Front end of a 500 W servo motor. It mounts the motor, holds the rotor's fixed bearing and keeps gearbox grease out.

From the mounting face, positive to the rear:
- Standard face: 130 mm square, 110 h7 pilot 6 mm high, four 9 mm holes on 145 mm.
- Shaft seal 24 × 40 × 7, from -5.5 to 1.5.
- Bearing 25 × 52 × 15, from 5 to 20, fixed endways.
- Motor frame: begins at 12, bore 118 H7, four M5 threads at (58.5, 35) and every 90 degrees from there. The joint must be watertight.
- Rotor begins at 27; winding heads begin at 21, outside 80 mm diameter.
- Nothing may stand proud of the mounting face outside the pilot.
- Carries a 5.3 kg motor and 6 N m of reaction.
- 3,000 a year.

The pilot, the bearing seat and the frame's spigot decide how true the rotor runs, so they are turned on a casting that supplies the rest. A380, pressure die cast, suits the volume and the thin ribbed shape.

The plate is 12 mm thick at the rim. Inside, it is cored from behind to a web 6 mm thick, and eight ribs tie the bearing boss to the rim. The outer corners are cored 5 mm deep from the front.

The bearing rests on a shoulder at 5, with a circlip groove at 20. The boss ends at 25, which leaves 2 mm to the rotor and keeps inside the windings.

A spigot 5 mm long enters the frame with 0.03 mm of play and carries an O-ring groove. The M5 screws come from the front, and their heads sit in counterbores 5.5 mm deep, 0.5 mm under the face.

The part in FreeCAD (millimetres):

```python
"""Front flange."""

import FreeCAD as App
import Part
from FreeCAD import Vector
from math import acos, atan2, cos, degrees, hypot, radians, sin, sqrt, tan

LEAD = 0.5                      # lead-in chamfer
ROOT = -0.5                     # radius at the root of a turned shoulder
STOCK = 0.6                     # machining stock on pressure die castings
DRAFT = tan(radians(1))
BLEND = 0.8                     # radius of cast inside corners
POCKET_RIM, SCREW_BOSS_D, BOSS_WEB = 2.8, 14, 5     # what the cored flanges leave standing
HOUSED = 0.012                  # M7 bores for outer rings lie this much under
CLEAR = {3: 3.4, 4: 4.5, 5: 5.5, 6: 6.6, 8: 9}
GLAND_DEPTH = 1.15
GLAND_WIDTH = 2
FLANGE_T = 12
SEAM = 0.5                      # the chamfer that parts flange and frame
B6205 = (25, 52, 15)
BORE_CLIP = {52: (55, 2, 2.15), 55: (58, 2, 2.15), 62: (65, 2, 2.15)}               # DIN 472
MOTOR_SEAL = (24, 40, 7)
RIB_T = 3
MOTOR_SQUARE, MOTOR_CORNERS = 130, 165      # 130 servo flange: pilot 110 h7 x 6, 4 x M8 on 145, shaft 22 h6 x 70
MOTOR_PILOT_D, MOTOR_PILOT_H, MOTOR_PCD = 110, 6, 145
PILOT_PLAY = 0.03
STATOR_SEAT_D = 118
FRONT_SCREWS = [(58.5, 35), (-35, 58.5), (-58.5, -35), (35, -58.5)]
SPIGOT_L, FRONT_BEARING_AT, FRONT_BOSS_END, MOTOR_SEAL_FLOOR = 5, 5, 25, 1.5
FRONT_SPOT_D, FRONT_SPOT_DEPTH, FLANGE_RIBS, CORNER_POCKET_DEPTH = 10, 5.5, 8, 5
FLANGE_SPIGOT = [(108, FLANGE_T + SPIGOT_L), (STATOR_SEAT_D - PILOT_PLAY, FLANGE_T + SPIGOT_L, LEAD), (STATOR_SEAT_D - PILOT_PLAY, FLANGE_T, ROOT), (170, FLANGE_T)]
FLANGE_BORE = [(66, FRONT_BOSS_END), (B6205[1] - HOUSED, FRONT_BOSS_END, LEAD), (B6205[1] - HOUSED, FRONT_BEARING_AT, ROOT), (45, FRONT_BEARING_AT),
               (45, FRONT_BEARING_AT - 2, ROOT), (36, FRONT_BEARING_AT - 2), (36, MOTOR_SEAL_FLOOR - 1)]
FLANGE_GROOVE = (BORE_CLIP[52][0], FRONT_BEARING_AT + B6205[2], BORE_CLIP[52][2])
FLANGE_GLAND = (STATOR_SEAT_D - 2 * GLAND_DEPTH, FLANGE_T + 1.5, GLAND_WIDTH)
FLANGE_FRONT = [(36, -MOTOR_PILOT_H), (MOTOR_PILOT_D, -MOTOR_PILOT_H, LEAD), (MOTOR_PILOT_D, 0, ROOT), (170, 0)]
FLANGE_SEAL = [(MOTOR_SEAL[1] + 3, -MOTOR_PILOT_H), (MOTOR_SEAL[1], -MOTOR_PILOT_H, LEAD), (MOTOR_SEAL[1], MOTOR_SEAL_FLOOR, ROOT), (34, MOTOR_SEAL_FLOOR)]
AXIS = Vector(0, 0, 1)


def polar(r, angle):
    return r * cos(radians(angle)), r * sin(radians(angle))


def diagonals(pcd):
    return [polar(pcd / 2, 45 + 90 * k) for k in range(4)]


def contour(points):
    """A turned outline with its corners broken, as (point, centre) in radius and z; with a centre, an arc leads to the point."""
    at, out = [Vector(p[0] / 2, 0, p[1]) for p in points], []
    for k, point in enumerate(points):
        size = point[2] if len(point) > 2 else 0
        if not size:
            out.append((at[k], None))
            continue
        back, on = (at[k - 1] - at[k]).normalize(), (at[(k + 1) % len(at)] - at[k]).normalize()
        half = back.getAngle(on) / 2
        leg = size if size > 0 else -size / tan(half)
        out += [(at[k] + back * leg, None), (at[k] + on * leg, None if size > 0 else at[k] + (back + on).normalize() * (-size / sin(half)))]
    return out


def section(points):
    """The half section inside a closed turned outline, on the XZ plane."""
    path, edges = contour(points), []
    for (a, _), (b, centre) in zip(path, path[1:] + path[:1]):
        if centre is not None:
            middle = centre + ((a + b) * 0.5 - centre).normalize() * (a - centre).Length
            edges.append(Part.Arc(a, middle, b).toShape())
        elif (b - a).Length > 1e-6:
            edges.append(Part.LineSegment(a, b).toShape())
    return Part.Face(Part.Wire(edges))


def turn(face):
    return face.revolve(Vector(0, 0, 0), AXIS, 360)


def beyond(points, way):
    """The half section of all that lies on one side (way = 1 or -1 in z) of an open outline."""
    far = way * (max(way * p[1] for p in points) + 30)
    return section([*points, (points[-1][0], far), (points[0][0], far)])


def groove(size, skin):
    """The half section of a groove (diameter, from z, width) in a round face of diameter skin."""
    d, z, width = size
    out = skin + (skin - d)
    return section([(d, z), (d, z + width), (out, z + width), (out, z)])


def cut_square(side, corners, z):
    """A square whose corners are turned off."""
    start, edges = degrees(acos(side / corners)), []
    for k in range(4):
        a, b, c, d = [Vector(*polar(corners / 2, 90 * k + angle), z) for angle in (start, 45, 90 - start, 90 + start)]
        edges += [Part.Arc(a, b, c).toShape(), Part.LineSegment(c, d).toShape()]
    return Part.Wire(edges)


def rib(r0, r1, z0, z1, thickness=RIB_T):
    """A radial rib along +X, standing from z0 to z1, with draft."""
    lean = 2 * DRAFT * abs(z1 - z0)
    ends = [Part.makePolygon([Vector(r0, -w, z), Vector(r1, -w, z), Vector(r1, w, z), Vector(r0, w, z), Vector(r0, -w, z)])
            for w, z in ((thickness / 2 + lean, z0), (thickness / 2, z1))]
    return Part.makeLoft(ends, True, True)


def corner_cores(side, pcd, inner, z0, z1, rim=POCKET_RIM, web=BOSS_WEB):
    """Core out a square flange from z0 to z1, between its rim, the radius inner and the screws' bosses with their webs."""
    corner = 1.5
    out, across = Vector(1, 1, 0).normalize(), Vector(-1, 1, 0).normalize()
    # the outline of the core on the +X side, drawn in by the corner radius
    edge, ring = side / 2 - rim - corner, inner + corner
    boss, wall = SCREW_BOSS_D / 2 + corner, web / 2 + corner
    screw = out * (pcd / 2)
    tip = Vector(edge, edge - boss * sqrt(2), 0)
    neck = out * (pcd / 2 - sqrt(boss ** 2 - wall ** 2)) - across * wall
    foot = out * sqrt(ring ** 2 - wall ** 2) - across * wall
    to_screw, to_axis = (screw - neck).normalize(), (foot * -1).normalize()

    def outline(r, z):
        """The outline grown by r, with round corners."""
        half = [[centre + u * radius, centre + (u + v).normalize() * radius, centre + v * radius] for centre, radius, u, v in (
            (tip, r, Vector(1, 0, 0), across),
            (screw, boss - r, across * -1, to_screw * -1),
            (neck, r, to_screw, across),
            (foot, r, across, to_axis))]
        other = [[Vector(p.x, -p.y, 0) for p in reversed(arc)] for arc in reversed(half)]
        arcs = half + [[half[-1][2], Vector(ring - r, 0, 0), other[0][0]]] + other
        edges = []
        for arc, following in zip(arcs, arcs[1:] + arcs[:1]):
            edges.append(Part.Arc(*arc).toShape())
            if (following[0] - arc[2]).Length > 1e-6:
                edges.append(Part.LineSegment(arc[2], following[0]).toShape())
        return Part.Wire(edges).translated(Vector(0, 0, z))

    core = Part.makeLoft([outline(corner, z0), outline(corner - 0.15 - DRAFT * abs(z1 - z0), z1)], True, True)
    core = core.makeFillet(0.6, [e for e in core.Edges if abs(e.CenterOfMass.z - z1) < 0.01])
    return [core.rotated(Vector(0, 0, 0), AXIS, 90 * k) for k in range(4)]


def rib_roots(shape):
    """The edges where the ribs meet the casting, without the long edges along the ribs' tops."""
    pitch, roots = 360 / FLANGE_RIBS, []
    for e in shape.Edges:
        c = e.CenterOfMass
        beside = abs(degrees(atan2(c.y, c.x)) % pitch - pitch / 2)
        if 29 < hypot(c.x, c.y) < 58 and beside < 6 and -0.1 < c.z < FLANGE_T + 0.01:
            if c.z < FLANGE_T - 0.01 or e.Length < 10:
                roots.append(e)
    return roots


def flange_casting():
    back, rim, boss = FLANGE_T + STOCK, FLANGE_T + SPIGOT_L + STOCK, FRONT_BOSS_END + STOCK
    pockets = corner_cores(MOTOR_SQUARE, MOTOR_PCD, 58.7, -STOCK, CORNER_POCKET_DEPTH)
    casting = Part.makeLoft([cut_square(MOTOR_SQUARE - 0.5, MOTOR_CORNERS - 0.5, -STOCK), cut_square(MOTOR_SQUARE, MOTOR_CORNERS, back)], True, True)
    casting = casting.fuse(turn(section([
        (0, -MOTOR_PILOT_H - STOCK), (MOTOR_PILOT_D + 1, -MOTOR_PILOT_H - STOCK), (MOTOR_PILOT_D + 1.2, -STOCK, -BLEND), (124, -STOCK),
        (124, back), (STATOR_SEAT_D + 1.2, back, -BLEND), (STATOR_SEAT_D + 1, rim), (70, rim), (70, boss), (0, boss)]))).removeSplitter()
    for hollow in (
        [(61.6, boss), (63, 0, -2), (100, 0, -3), (110, 5, -3), (111, rim), (111, boss)],
        [(46, -MOTOR_PILOT_H - STOCK), (46.6, -2.5, -1), (57.4, -2.5, -1), (58, -MOTOR_PILOT_H - STOCK)],
        [(0, boss), (51.2, boss), (50.2, FRONT_BEARING_AT + STOCK, -BLEND), (44, FRONT_BEARING_AT + STOCK), (43.6, FRONT_BEARING_AT - 1.5, -BLEND),
         (35, FRONT_BEARING_AT - 1.5), (34.6, MOTOR_SEAL_FLOOR - STOCK), (38.4, MOTOR_SEAL_FLOOR - STOCK, -BLEND), (39, -MOTOR_PILOT_H - STOCK),
         (0, -MOTOR_PILOT_H - STOCK)],
    ):
        casting = casting.cut(turn(section(hollow)))
    web = rib(29, 58, -0.5, FLANGE_T)
    ribs = [web.rotated(Vector(0, 0, 0), AXIS, (k + 0.5) * 360 / FLANGE_RIBS) for k in range(FLANGE_RIBS)]
    casting = casting.fuse(ribs).removeSplitter()
    casting = casting.makeFillet(BLEND, rib_roots(casting))
    casting = casting.cut(pockets)
    return casting.cut([Part.makeCone(4.1, 3.6, FLANGE_T + 2 * STOCK, Vector(*p, -STOCK)) for p in diagonals(MOTOR_PCD)])


flange = flange_casting()
for cut, way in ((FLANGE_SPIGOT, 1), (FLANGE_BORE + [(0, MOTOR_SEAL_FLOOR - 1)], 1), (FLANGE_FRONT, -1), (FLANGE_SEAL, -1)):
    flange = flange.cut(turn(beyond(cut, way)))
flange = flange.removeSplitter()
seats = [f for f in flange.Faces if f.BoundBox.ZMin > FLANGE_T - 0.01 and f.BoundBox.ZMax < FLANGE_T + 0.01]
flange = flange.makeChamfer(SEAM, max(seats, key=lambda f: f.Area).OuterWire.Edges)
flange = flange.cut(turn(groove(FLANGE_GROOVE, B6205[1])))
flange = flange.cut(turn(groove(FLANGE_GLAND, STATOR_SEAT_D)))
flange = flange.cut([Part.makeCylinder(CLEAR[8] / 2, FLANGE_T + 2, Vector(*p, -1)) for p in diagonals(MOTOR_PCD)])
for x, y in FRONT_SCREWS:
    flange = flange.cut(Part.makeCylinder(CLEAR[5] / 2, FLANGE_T + 2, Vector(x, y, -1)))
    flange = flange.cut(Part.makeCylinder(FRONT_SPOT_D / 2, FRONT_SPOT_DEPTH + 1, Vector(x, y, -1)))

result = flange.removeSplitter()
Part.show(result)
```
